Design the lid of a gear case that is also the swing arm of a robot's wheel; each robot has a right and a left arm, so 120,000 lids are needed a year. Positions run along the arm from its pivot, heights from the case's rim. The case has a 1.7 mm wall round arcs of radius 15.5 at 0 and 22.5 at 55.5, and takes 2.2 mm screws at (15, ±14.4) and (39, ±17.5). Gear pins of 2 mm at 13.5 and 31.5 end 2.1 up; the gear at 31.5 ends 0.7 below the rim, with a gate mark at radius 3.4. At 55.5 a 19 x 5 mm bearing sits from 1.2 to 6.2 up, loaded with 42 N, within a turning skirt of 24 mm bore. The skirt and the wheel round it, 66 mm across, begin 4.8 up. The arm swings in a fixed 8.2 mm bore from 4.8 to 7 up, with 30 N on it. Dust and grease are present.

The lid holds one bearing, two pins and a pivot in line, so stiffness matters more than looks: glass-filled nylon, moulded with all seats in one piece. Everything lies symmetrically about the arm's centreline, so one mould serves both sides.

The plate is 2.2 mm thick. A 0.5 mm spigot inside the case's wall locates it before the screws go in. Blind holes in small raised bosses take the pin ends, so the pins can't wander out. A 4 mm boss reaches 0.5 below the rim and stops 0.2 mm short of the gear, while the gate mark outside it rubs on nothing.

Eight crush ribs grip the bearing and take up moulding tolerance. Its boss is 23 mm across, 0.5 mm clear of the skirt all round, and reaches 1.4 mm into it. That hinders hair but doesn't keep it out, as a hair is only about 0.1 mm thick. The pivot is an 8 mm stub, cored to 5 mm to avoid sink. With 30 N acting 1.3 mm from its shoulder it bends at about 1 MPa.

CAD program (CadQuery, mm):

```python
"""Arm lid. x runs along the arm from its pivot; z = 0 lies 12 below the case's rim."""

from math import acos, cos, degrees, radians, sin
import cadquery as cq

DRAFT = 0.6


def polar(r, angle, centre=(0, 0)):
    return centre[0] + r * cos(radians(angle)), centre[1] + r * sin(radians(angle))


CASE_Z = 12
LID_Z = 14.2
CASE_WALL = 1.7
PLANE_B = (7.3, 11.3)
THRUST_D, END_PLAY = 4, 0.2  # bosses of case and lid that keep the gears' gated faces clear
PIN_D = 2
CRUSH = 0.1  # how far a crush rib stands into a bearing
PINION = 12
MODULES = (0.5, 0.6, 0.8)
FIRST_TEETH = 42
SECOND_TEETH = 48
WHEEL_TEETH = 48
FIRST_SPAN = MODULES[0] * (PINION + FIRST_TEETH) / 2
SECOND_SPAN = MODULES[1] * (PINION + SECOND_TEETH) / 2
SMALL_BEARING = (10, 12.9, 19, 5)
ARM_L = FIRST_SPAN + SECOND_SPAN + MODULES[2] * (PINION + WHEEL_TEETH) / 2
ARM_NOSE_R = 15.5
ARM_END_R = 22.5
ARM_TRAIN = [(0, 0), (FIRST_SPAN, 0), (FIRST_SPAN + SECOND_SPAN, 0), (ARM_L, 0)]
ARM_SCREWS = [(x, side * y) for x, y in ((15, 14.4), (39, 17.5)) for side in (1, -1)]
STUB_D = 8
AXLE_SEAT_Z = 13.2
SMALL = (1.75, 2.5, 5)


def level(z):
    return cq.Workplane("XY", origin=(0, 0, z))


def hull(z, inset=0):
    """The taut outline round the arm's nose and end, drawn in by inset, at height z."""
    nose, end = ARM_NOSE_R - inset, ARM_END_R - inset
    normal = degrees(acos((nose - end) / ARM_L))
    centre = ARM_TRAIN[3]
    return (
        level(z)
        .moveTo(*polar(nose, normal))
        .threePointArc((-nose, 0), polar(nose, -normal))
        .lineTo(*polar(end, -normal, centre))
        .threePointArc((ARM_L + end, 0), polar(end, normal, centre))
        .close()
    )


_, _, outside, width = SMALL_BEARING
top = AXLE_SEAT_Z + width

# The lid of a gear case, located by a spigot
spigot = (
    hull(CASE_Z - 0.5, CASE_WALL + 0.1)
    .extrude(0.5)
    .cut(hull(CASE_Z - 0.5, CASE_WALL + 1.1).extrude(0.5))
    .cut(level(CASE_Z - 0.5).pushPoints(ARM_SCREWS).circle((SMALL[2] + 0.6) / 2).extrude(0.5))
)
thrust_z = PLANE_B[1] + END_PLAY
lid = (
    hull(CASE_Z)
    .extrude(LID_Z - CASE_Z)
    .union(spigot)
    .union(level(LID_Z).pushPoints(ARM_TRAIN[1:3]).circle(4.8 / 2).extrude(1.2))
    .union(level(thrust_z).pushPoints(ARM_TRAIN[2:3]).circle(THRUST_D / 2).extrude(CASE_Z - thrust_z))
    .cut(level(PLANE_B[1]).pushPoints(ARM_TRAIN[1:3]).circle((PIN_D + 0.05) / 2).extrude(LID_Z - PLANE_B[1]))
    .cut(level(CASE_Z).pushPoints(ARM_SCREWS).circle(SMALL[1] / 2).extrude(LID_Z - CASE_Z))
)

# outer pivot
pivot = (
    cq.Workplane("XZ")
    .polyline([
        (0, LID_Z), (5.65, LID_Z), (5.6, 16.6), (STUB_D / 2, 16.6),
        (STUB_D / 2 - 0.04, 20.2), (STUB_D / 2 - 0.4, 20.6), (0, 20.6),
    ])
    .close()
    .revolve(360, (0, 0), (0, 1))
)
lid = lid.union(pivot).cut(level(CASE_Z).circle(5 / 2).extrude(18.6 - CASE_Z, taper=DRAFT))

# A drafted bore whose eight crush ribs grip the bearing
lid = (
    lid
    .union(level(LID_Z).center(ARM_L, 0).circle((outside + 4) / 2).extrude(top - LID_Z, taper=DRAFT))
    .cut(level(top).center(ARM_L, 0).circle((outside + 0.7) / 2).extrude(AXLE_SEAT_Z - top, taper=1.5))
)
rib = (
    cq.Workplane("XZ")
    .polyline([
        (outside / 2 - CRUSH, AXLE_SEAT_Z), (outside / 2 + 0.6, AXLE_SEAT_Z), (outside / 2 + 0.6, top),
        (outside / 2 + 0.4, top), (outside / 2 - CRUSH, top - 0.6),
    ])
    .close()
    .extrude(0.5, both=True)
)
for a in range(0, 360, 45):
    lid = lid.union(rib.rotate((0, 0, 0), (0, 0, 1), a).translate((ARM_L, 0, 0)))

result = lid.cut(level(CASE_Z).center(ARM_L, 0).circle((outside - 2.4) / 2).extrude(AXLE_SEAT_Z - CASE_Z))
```
